We need the piece that joins a mower's blade disc to its motor shaft. Datum: shaft axis, z upward, mm; the disc's face is at z -28.5.

1. Shaft: 6.98 mm, hardened, lower end at z -34. It has two flat-bottomed notches at z -22.7, 90 degrees apart, 3.2 wide, with floors 2.7 from the axis.
2. Disc: 15 mm pilot hole, three M4 screws on a 27.5 circle, three pegs for 4 mm holes between them on a 23.5 circle.
3. Skid plate below the disc: 10 mm bearing bore and an M5 end screw. The hub ends at z -51.5.
4. Fixed parts begin at z -18.5 within 20 mm diameter, at z -19.5 from there out to 53 mm, and at z -21.5 outside that.
5. Torque 0.3 N m at peak; 100 N sideways at the disc's face; 100 N upward at the tip.
6. It comes off with hand tools, and no press force may reach the motor's bearings.

Yearly need: 60,000, for outdoor use in wet grass.

All the working faces are round and share one axis, so the hub is turned from 6061-T6 bar, which is light and resists wet grass. Flange face, 15 mm pilot and 9.99 mm journal are cut in one chucking, so disc and skid plate run true to each other.

The 7.0 mm bore slides onto the shaft by hand with 0.02 mm of clearance. The shaft's end meets the bore's floor at z -34, which takes the upward knock directly.

Two M3 set screws stand in the notches. At 0.3 N m, the edge of each 2.0 mm tip presses with about 0.3 / (2 x 0.001) = 150 N. If a screw loosens slightly, the notch's side still keeps the hub on. The 16 mm boss gives these threads 4.5 mm of wall and fits inside the 20 mm space.

The flange is 35 x 4 mm, tapped through for the disc's screws. The M5 thread is 11 mm deep, and its 14 mm drilled hole leaves 3.5 mm of metal below the bore.

The part in build123d (millimetres):

```python
"""Hub."""

import math
from build123d import *

FLANGE_D, FLANGE_Z, FLANGE_T = 35.0, -28.5, 4.0
PILOT_D, PILOT_END = 15.0, -34.5
SHOULDER_D, SHOULDER_END = 12.0, -36.5
JOURNAL_D, TIP_Z = 9.99, -51.5
TIP_THREAD, TIP_THREAD_LENGTH, TIP_DRILL_DEPTH = 5.0, 11.0, 14.0
TAPPED_PCD, TAPPED_D, PEG_PCD, PEG_HOLE = 27.5, 4.0, 23.5, 4.0
HUB_BOSS_D, HUB_BACK, HUB_BORE, HUB_DRILL, HUB_BORE_END = 16.0, -19.0, 7.0, 6.8, -34.0
SET_SCREW_D = 3.0
SET_SCREW_Z = -22.7
SET_SCREW_ANGLES = (0, 90)
NOTCH_R = 2.7


def slope(degrees):
    return math.tan(math.radians(degrees))


def polar(radius, degrees):
    return radius * math.cos(math.radians(degrees)), radius * math.sin(math.radians(degrees))


def outline(corners, grow=0.0, plane=Plane.XY):
    """The face inside the corners, with its sides moved out by grow."""
    points, ends = [Vector(c[0], c[1]) for c in corners], []
    for k, corner in enumerate(corners):
        u, v = (points[k] - points[k - 1]).normalized(), (points[(k + 1) % len(points)] - points[k]).normalized()
        turn = math.atan2(u.cross(v).Z, u.dot(v))
        apex = points[k] + Vector(u.Y + v.Y, -u.X - v.X) * (grow / (1 + u.dot(v)))
        if len(corner) > 2 and corner[2]:
            radius = max(corner[2] + (grow if turn > 0 else -grow), 0.3)
            reach = radius * math.tan(abs(turn) / 2)
            ends.append((apex - u * reach, apex + (v - u).normalized() * radius * (1 / math.cos(turn / 2) - 1), apex + v * reach))
        else:
            ends.append((apex,))
    edges = []
    for k, end in enumerate(ends):
        edges.append(Edge.make_line(ends[k - 1][-1], end[0]))
        if len(end) == 3:
            edges.append(Edge.make_three_point_arc(*end))
    return plane * Face(Wire(edges))


def post(at, d, z0, z1, angle=0.0):
    """A round boss or hole of diameter d at z0, which widens toward z1 by angle."""
    plane, height = Plane((*at, z0), z_dir=(0, 0, 1 if z1 > z0 else -1)), abs(z1 - z0)
    return Solid.make_cone(d / 2, d / 2 + height * slope(angle), height, plane) if angle else Solid.make_cylinder(d / 2, height, plane)


def lead_in(at, d, z, way, size=0.4):
    """The chamfer at the mouth z of a hole that opens toward way."""
    return post(at, d - 0.2, z - way * (size + 0.1), z + way * 0.01, 45)


def profile(points):
    """A half section (radius, z) for a revolve, or an outline (x, z) seen along Y."""
    return outline(points, plane=Plane.XZ)


HUB_TAPPED = [polar(TAPPED_PCD / 2, angle) for angle in (0, 120, 240)]
HUB_PEGS = [polar(PEG_PCD / 2, angle) for angle in (60, 180, 300)]
HUB_FRONT = [(JOURNAL_D / 2 - 0.4, TIP_Z), (JOURNAL_D / 2, TIP_Z + 0.4), (JOURNAL_D / 2, SHOULDER_END), (SHOULDER_D / 2 - 0.2, SHOULDER_END), (SHOULDER_D / 2, SHOULDER_END + 0.2),
             (SHOULDER_D / 2, PILOT_END), (PILOT_D / 2 - 0.3, PILOT_END), (PILOT_D / 2, PILOT_END + 0.3), (PILOT_D / 2, FLANGE_Z), (FLANGE_D / 2 - 0.3, FLANGE_Z),
             (FLANGE_D / 2, FLANGE_Z + 0.3)]
HUB_REAR = [(FLANGE_D / 2, FLANGE_Z + FLANGE_T - 0.3), (FLANGE_D / 2 - 0.3, FLANGE_Z + FLANGE_T), (HUB_BOSS_D / 2, FLANGE_Z + FLANGE_T), (HUB_BOSS_D / 2, HUB_BACK - 0.4),
            (HUB_BOSS_D / 2 - 0.4, HUB_BACK)]
SET_SCREW_PLACES = [Plane((0, 0, SET_SCREW_Z), z_dir=(*polar(1, angle), 0)).location for angle in SET_SCREW_ANGLES]

with BuildPart() as hub:
    revolve(profile([(0, TIP_Z), *HUB_FRONT, *HUB_REAR, (0, HUB_BACK)]))
    add([post((0, 0), HUB_BORE, HUB_BACK, HUB_BORE_END + 0.5), post((0, 0), HUB_DRILL, HUB_BACK, HUB_BORE_END), lead_in((0, 0), HUB_BORE, HUB_BACK, 1)], mode=Mode.SUBTRACT)
    add([post((0, 0), TIP_THREAD, TIP_Z, TIP_Z + TIP_THREAD_LENGTH), post((0, 0), TIP_THREAD - 0.8, TIP_Z, TIP_Z + TIP_DRILL_DEPTH),
         lead_in((0, 0), TIP_THREAD, TIP_Z, -1, 0.6)], mode=Mode.SUBTRACT)
    add([post(at, TAPPED_D, FLANGE_Z, FLANGE_Z + FLANGE_T) for at in HUB_TAPPED] + [post(at, PEG_HOLE, FLANGE_Z, FLANGE_Z + FLANGE_T) for at in HUB_PEGS], mode=Mode.SUBTRACT)
    add([lead_in(at, TAPPED_D, FLANGE_Z, -1, 0.2) for at in HUB_TAPPED + HUB_PEGS], mode=Mode.SUBTRACT)
    add([place * post((0, 0), SET_SCREW_D, NOTCH_R, HUB_BOSS_D) for place in SET_SCREW_PLACES], mode=Mode.SUBTRACT)

result = hub.part
```
